Background: a drone launch station of up to 200 kg rolls on a low trolley. Two cross beams carry the station; two beams at right angles under them, of which this is one, pass the weight to the castors.

Requirements, measured from the beam's middle:
- The cross beams are 40 mm square steel tube. They lie on top, centred at ±450 mm.
- Steel castor plates, 8 mm thick, 135 mm across the beam and 105 mm along it, join its underside at ±365 mm. The wheels under them can trail 55 mm to any side.
- Ribbed plastic plugs for 40 mm square tube with 2 mm walls are pressed into both ends.
- On uneven ground two castors may carry everything, about 1,000 N each; allow three times that over a kerb.
- Wet ground, road salt, knocks from ramps.
- Yearly need: 40.

Each castor plate sits 85 mm inboard of the cross beam that loads it, and its wheel can trail 55 mm further in, so a kerb bends the beam with 3,000 × 140 = 420 N m. A 40 mm square tube with 2 mm walls has a section modulus of about 3,500 mm³ with its rounded corners, which gives some 120 MPa. S235 yields at 235 MPa, so there's room for welds and rough use.

Steel suits the neighbours, because castor plates and cross beams can be welded straight on. For the same reason the beam has no holes at all: nothing is bolted to it, and no wall is weakened.

It is 940 mm long, which brings its ends flush with the cross beams' outer faces and gives each crossing the full 40 mm of width to weld. The tube is only sawn; powder coat goes on after welding, so that it covers the seams too. It hardly reaches the inside of the tube, so the end plugs, pressed in after coating, keep spray and salt out of there.

The part in FreeCAD (millimetres):

```python
"""Long beam."""

import FreeCAD as App
import Part
from FreeCAD import Vector

DECK_Y = 465
TUBE = 30
WALL = 2
BEAM = 40
BEAM_CORNER = 4
STAND_Y = DECK_Y - TUBE / 2
LONG_BEAM_L = 2 * STAND_Y + BEAM


def rounded_bar(length, width, height, corner):
    """A solid bar along X, centred on the origin, with its long edges rounded."""
    bar = Part.makeBox(length, width, height, Vector(-length / 2, -width / 2, -height / 2))
    long_edges = [e for e in bar.Edges if abs(e.CenterOfMass.x) < 0.001]
    return bar.makeFillet(corner, long_edges)


def box_tube(length, width, height, corner):
    outside = rounded_bar(length, width, height, corner)
    inside = rounded_bar(length, width - 2 * WALL, height - 2 * WALL, corner - WALL)
    return outside.cut(inside)


def make_long_beam():
    return box_tube(LONG_BEAM_L, BEAM, BEAM, BEAM_CORNER)


result = make_long_beam()
Part.show(result)
```
